- Forms one long side of a four-beam frame that raises a robot arm off the floor.
- Origin: centre of the frame, which measures 1,094 × 944 mm outside. This beam's outer face lies 472 mm from the centre.
- Stands between a floor plate and a top plate, 250 mm apart. Both plates have an opening whose edge lies 317 mm from the centre; the beam must not overhang it.
- Meets a cross beam, 150 mm wide and 250 mm high, at each end.
- The arm's foot bolts pull on the top plate 385 and 437 mm from the centre.
- Worst load on this side: about 55 kN down, from half the weight plus 35 kN m of tilting when both arm drives give their peak.
- Indoors, dusty, wiped down. 1,600 a year.

The beam has to fill 250 mm of height and stand under both rows of foot bolts. A hollow section of 250 × 150 mm does both: it covers 322 to 472 mm from the centre and stays 5 mm clear of the plates' opening. It is a stock S235 section that welds readily and only needs sawing.

With 8 mm walls, even if all 55 kN went through 100 mm of its length, the two walls would see 55,000 / (2 × 8 × 100) = 34 MPa.

Both ends are mitred at 45°, 1,094 mm long outside and 794 mm inside. The cross beams then meet it wall to wall, and no open tube end is left to collect dirt. An 8 mm hole in the middle of the inner face lets hot air out while the frame is welded shut.

CAD program (build123d, mm):

```python
"""Riser side beam.

The origin is the middle of the beam, 397 mm from the frame's centre. x runs along the beam, +y looks inward to that centre, and z is up.
"""

from collections import namedtuple
from build123d import *

UP = Vector(0, 0, 1)
LEFT = Vector(0, 1, 0)
FRONT = Vector(1, 0, 0)
ORIGIN = Vector(0, 0, 0)
Bore = namedtuple("Bore", "name spots out d depth cored lead paired", defaults=(0, 0, False))  # flat-floored; a seat has a lead-in, and a paired one is finished in line with its mate
Spigot = namedtuple("Spigot", "name spots out d depth outside lead")
Groove = namedtuple("Groove", "name spots out d width bore lead", defaults=(0,))  # with a lead-in: a seat that is bored from behind
Land = namedtuple("Land", "name spots out width height depth")  # a rectangular face, cut down to the spots from that far out
Holes = namedtuple("Holes", "name spots out d depth thread full reamed", defaults=(0, 0, False))


def facing(at, out):
    out = Vector(out)
    return Plane(at, x_dir=FRONT if abs(out.X) < 1e-6 else LEFT if abs(out.Y) < 1e-6 else UP.cross(out), z_dir=out)


BEAM_W, BEAM_H, BEAM_WALL = 150, 250, 8
FOOT_HALF = (547, 472)


def polygon(corners):
    """A face through (x, y) corners; a third figure rounds that corner."""
    with BuildSketch() as sketch:
        with BuildLine():
            Polyline([p[:2] for p in corners], close=True)
        make_face()
        for radius in {p[2] for p in corners if len(p) > 2 and p[2]}:
            fillet([sketch.vertices().sort_by_distance(p[:2])[0] for p in corners if p[2:] == (radius,)], radius)
    return sketch.sketch


def spun(profile, at=ORIGIN, out=UP):
    """A solid of revolution through (radius, height) corners."""
    with BuildPart() as body:
        with BuildSketch(Plane.XZ):
            add(polygon(profile))
        revolve(axis=Axis.Z)
    return body.part if (at, out) == (ORIGIN, UP) else facing(at, out) * body.part


def cutter(cut):
    """What one machined feature takes away, below its mouth at the origin, or for a land above its face there."""
    if isinstance(cut, Land):
        return block(-cut.width / 2, cut.width / 2, -cut.height / 2, cut.height / 2, 0, cut.depth)
    r = cut.d / 2
    if isinstance(cut, Groove):
        mouth = [(r, cut.lead - cut.width), (r + cut.lead, -cut.width)] if cut.lead else [(r, -cut.width)]
        return spun([(0, 0), (r, 0), *mouth, (0, -cut.width)])
    if isinstance(cut, Spigot):
        return spun([(r - cut.lead, 0), (cut.outside / 2, 0), (cut.outside / 2, -cut.depth), (r, -cut.depth), (r, -cut.lead)])
    if isinstance(cut, Bore):
        mouth = [(r + cut.lead, 0), (r, -cut.lead)] if cut.lead else [(r, 0)]
        return spun([(0, 0), *mouth, (r, -cut.depth), (0, -cut.depth)])
    mouth = [(cut.thread / 2, 0), (cut.thread / 2, -cut.full), (r, -cut.full)] if cut.thread else [(r, 0)]
    return spun([(0, 0), *mouth, (r, -cut.depth), (0, -cut.depth - 0.6 * r)])


def machined(blank, cuts):
    """The blank after its faces, bores and holes are cut."""
    with BuildPart() as piece:
        add(blank, clean=False)
        add([facing(spot, cut.out) * tool for cut, tool in zip(cuts, map(cutter, cuts)) for spot in cut.spots], mode=Mode.SUBTRACT)
    return piece.part


def block(x0, x1, y0, y1, z0, z1, radius=0, along=Axis.Z):
    with BuildPart() as body:
        with Locations((x0, y0, z0)):
            Box(x1 - x0, y1 - y0, z1 - z0, align=Align.MIN)
        if radius:
            fillet(body.edges().filter_by(along), radius)
    return body.part


BEAM_CUTS = [Holes("vent", [LEFT * BEAM_W / 2], LEFT, 8, BEAM_WALL + 2)]  # for the hot air of welding


def box_tube(width, height, wall, length):
    with BuildPart() as tube:
        with BuildSketch(Plane.YZ):
            RectangleRounded(width, height, 1.5 * wall)
            RectangleRounded(width - 2 * wall, height - 2 * wall, 0.5 * wall, mode=Mode.SUBTRACT)
        extrude(amount=length / 2, both=True)
    return tube.part


half = FOOT_HALF[0]

with BuildPart() as beam:
    add(box_tube(BEAM_W, BEAM_H, BEAM_WALL, 2 * half + 2))
    for side in (-1, 1):
        split(bisect_by=Plane(FRONT * side * (half - BEAM_W / 2), z_dir=(-side, -1, 0)))

result = machined(beam.part, BEAM_CUTS)
```
